This panel shuts the blower room of a pass box, carries one side's controls and swings open for service. Coordinates are from its middle, seen from outside; depth is from its face.

The opening is 498 wide, and ends 195 above the middle. The panel's foot rests on a washer at y -193. It turns on two 4 mm pivots, above and below, at x -238.5, depth 6. Foam 6 thick lies on a seat 35 deep and should be squeezed to 4; beside the pivots the foam is 23 wide. Tapped M4 posts end at depth 1.2, at (233, ±177).

Controls: a keypad field 51 x 158 at (120, 10), on 3 mm studs at x 87 and 153, y -76, -19 and 96; 19 mm lamps at x 79, 120 and 161, y -108; a 22 mm push button at (-127, 10).

Suction is under 100 Pa. The panel is wiped with alcohol. 300 a year.

Squeeze decides the depth: 35 less 4 of foam gives a pan 31 deep, whose edges press into the gasket. It is 495 x 386, which leaves 1.5 at each side and 2 above.

By the pivots, an upright sheet edge would cut into the foam as the panel swings. There the flange is turned in by 9, so a smooth strip glides onto the gasket instead.

The skin is 1.2 stainless 304, which is also the posts' distance behind the face. Two screws can thus draw the free corners down until the skin sits on the posts. Their holes are 5.5, to allow for where the welded posts end up.

The laser cuts keypad window, stud, lamp and button holes in one setting, so the studs set the keypad true in its window. Only the 4.3 pivot holes wait: they are drilled in line after folding, because bends would shift them.

The model, in build123d:

```python
"""Rear panel."""

from build123d import *

WIDTH = 690
SKIN = 1.2
SEAM = 0.15  # fitting gap at a welded edge
RELIEF = 0.3  # a bend stops this short of the next one at a corner
POST_W = 96
BAY_W = WIDTH - 2 * POST_W
PANEL_W, PANEL_H, PANEL_Z = BAY_W - 3, 386, 785
PANEL_D, PANEL_RETURN = 31, 9
PANEL_CORNERS = [(233, PANEL_Z + y) for y in (-177, 177)]  # two screws draw the rear one's free corners onto posts
PANEL_HOLE = 5.5
PIVOT_IN = 9
PIVOT_DEPTH = 6
PIVOT_HOLE = 4.3
PIVOT_X = PIVOT_IN - PANEL_W / 2
GAUGE_AT = (-127, 795)
KEYPAD_AT, KEYPAD_W, KEYPAD_H = (120, 795), 51, 158
LAMPS = [(x, -118) for x in (-41, 0, 41)]
LAMP_D = 19
KEYPAD_STUDS, KEYPAD_STUD_D = [(x, y) for x in (-33, 33) for y in (-86, -29, 86)], 3  # clinched flush under the overlay
RELEASE_D = 22


def outline(*corners):
    """A face through corners (x, y) or (x, y, radius)."""
    face = Face(Wire.make_polygon([c[:2] for c in corners]))
    for x, y, *radius in corners:
        if radius:
            face = face.fillet_2d(radius[0], [face.vertices().sort_by_distance((x, y))[0]])
    return face if face.normal_at().Z > 0 else -face


def folded(t, *corners):
    """The section of a folded sheet. The metal lies left of the corners; a third number is an inside radius other than t."""
    points = [Vector(c[:2]) for c in corners]
    lefts = [Vector(0, 0, 1).cross(b - a).normalized() for a, b in zip(points, points[1:])]
    near, far = [], []
    for corner, point, before, after in zip(corners, points, lefts[:1] + lefts, lefts + lefts[-1:]):
        across = point + (before + after) * (t / (1 + before.dot(after)))
        inside, turn = (*corner, t)[2], before.cross(after).Z
        radii = ([], []) if abs(turn) < 1e-9 else ([inside + t], [inside]) if turn > 0 else ([inside], [inside + t])
        near.append((point.X, point.Y, *radii[0]))
        far.append((across.X, across.Y, *radii[1]))
    return outline(*near, *far[::-1])


def channel(t, width, legs):
    """A U section with its back on y = 0 and its legs down."""
    return folded(t, (width / 2, -legs), (width / 2, 0), (-width / 2, 0), (-width / 2, -legs))


def pan(width, height, depth):
    """A skin with its face on z = 0 and four flanges folded back, corner to corner for welding."""
    corner = 2 * SKIN + RELIEF  # a bend relief at each corner, which the weld fills
    with BuildPart() as part:
        for plane, across, along in ((Plane.XZ, width, height), (Plane.YZ, height, width)):
            extrude(plane * channel(SKIN, across, depth), along / 2 - corner, both=True)
            with BuildSketch(plane), Locations((0, -depth)), GridLocations(across - SKIN, 0, 2, 1):
                Rectangle(SKIN, depth - corner, align=(Align.CENTER, Align.MIN))
            extrude(amount=along / 2 - SKIN - SEAM, both=True)
    return part.part


def upper_panel(instrument_d):
    with BuildPart() as part:
        add(pan(PANEL_W, PANEL_H, PANEL_D))
        with Locations((-PANEL_W / 2, 0, -PANEL_D)):  # the edge by the pivots is folded in and glides onto the gasket
            Box(2 * SKIN, PANEL_H - 2 * SKIN, 4 * SKIN, mode=Mode.SUBTRACT)
        runner = folded(SKIN, (0, 3 * SKIN), (0, 0), (PANEL_RETURN, 0))
        extrude(Pos(-PANEL_W / 2, 0, -PANEL_D) * (Plane.XZ * runner), PANEL_H / 2 - SKIN - SEAM, both=True)
        with BuildSketch(), Locations((0, -PANEL_Z)):
            with Locations(GAUGE_AT):
                Circle(instrument_d / 2)
            with Locations(KEYPAD_AT):
                RectangleRounded(KEYPAD_W, KEYPAD_H, 2)
                with Locations(LAMPS):
                    Circle(LAMP_D / 2 + 0.1)
                with Locations(KEYPAD_STUDS):  # cut with the window, they set the keypad true in it
                    Circle(KEYPAD_STUD_D / 2)
        extrude(amount=-SKIN, mode=Mode.SUBTRACT)
        with Locations(Plane.XZ), Locations((PIVOT_X, -PIVOT_DEPTH)):
            Hole(PIVOT_HOLE / 2)
    return part.part


# It shuts the blower's suction room: two pivots and two screws clamp its four corners
with BuildPart() as part:
    add(upper_panel(RELEASE_D + 0.3))
    with Locations((0, -PANEL_Z)), Locations(PANEL_CORNERS):
        Hole(PANEL_HOLE / 2)

result = part.part
```
